- A drive wheel throws water and grit from mopped floors. This part keeps them out of the bay behind and above it, where motors and plugs sit.
- Datum: wheel axis, at the gearbox face that it mounts on.
- Wheel: 200 mm in diameter, from 4 to 54 mm off that face. Its 50 mm hub starts 2 mm off the face. Between radii of 28 and 73 mm it is hollow, and stays 16 mm off the face.
- The wheel must come off outward with the guard in place.
- Neighbours: a link at 117 mm to one side, a steel block at 114 mm to the other. Frame wall 64.5 mm off the face.
- The gearbox reaches 68 mm below the axis, the floor is at 100.
- Its face has three M5 threads, 11 mm deep, on a 100 mm circle round the axis: one straight above it, and one on each side, 15 degrees above level.
- No load but spray and the odd stone.
- 120 a year.

The shape is a shallow drum open toward the outside: a flat wall on the gearbox and a rim over the tyre. A mould for 120 a year wouldn't pay, and a rolled and welded sheet guard takes more work for no load. So it is sintered in PA12, lying on its wall, which also stands water.

The rim's inner radius is 104.5 mm, 4.5 mm clear of the tyre. Its outer radius of 107 leaves 7 mm to the nearest neighbour. It is 58 mm wide, so it overhangs the tyre by 4 mm and still stays behind the frame wall.

Wall and rim are 2.5 mm thick. The wall has to be thin, as only 4 mm lie between gearbox and wheel. A 60 mm hole clears the hub. The drum is cut off level 38 mm below the axis, so that water drains and nothing drags. Three M5 screws hold it, under the hollow of the wheel.

The part in build123d (millimetres):

```python
"""Wheel guard. Keeps what the tyre throws off out of the bay. It lies on the gearbox with z = 0; z points outward along the wheel's axis, and y is up on the vehicle."""

import math
from build123d import *

GUARD_R, GUARD_T, GUARD_W, GUARD_LOW, GUARD_BORE = 107, 2.5, 58, -38, 60
GUARD_PCD = 100
GUARD_ANGLES = (15, 90, 165)
CLEAR = {3: 3.4, 4: 4.5, 5: 5.5, 6: 6.6, 8: 9, 10: 11}


def ring(pcd, angles, centre=(0, 0)):
    """Points on a bolt circle."""
    return [(centre[0] + pcd / 2 * math.cos(math.radians(a)), centre[1] + pcd / 2 * math.sin(math.radians(a))) for a in angles]


def half_section(points):
    """The outline of a turned piece, (radius, z), to revolve about Z."""
    with BuildSketch(Plane.XZ) as section:
        with BuildLine():
            Polyline(*points, close=True)
        make_face()
    return section.sketch


def rims(part, radius, *heights):
    """The circular edges of that radius about an axis along Z, at those values of z."""
    return [e for e in part.edges().filter_by(GeomType.CIRCLE) if abs(e.radius - radius) < 1e-3 and any(abs(e.arc_center.Z - z) < 1e-3 for z in heights)]


GUARD_HOLES = ring(GUARD_PCD, GUARD_ANGLES)

with BuildPart() as guard:
    revolve(half_section([(GUARD_BORE / 2, 0), (GUARD_R, 0), (GUARD_R, GUARD_W), (GUARD_R - GUARD_T, GUARD_W), (GUARD_R - GUARD_T, GUARD_T), (GUARD_BORE / 2, GUARD_T)]), Axis.Z)
    fillet(rims(guard.part, GUARD_R - GUARD_T, GUARD_T), 1)
    split(bisect_by=Plane.XZ.offset(-GUARD_LOW), keep=Keep.BOTTOM)
    with Locations(*GUARD_HOLES):
        Hole(CLEAR[5] / 2)

result = guard.part
```
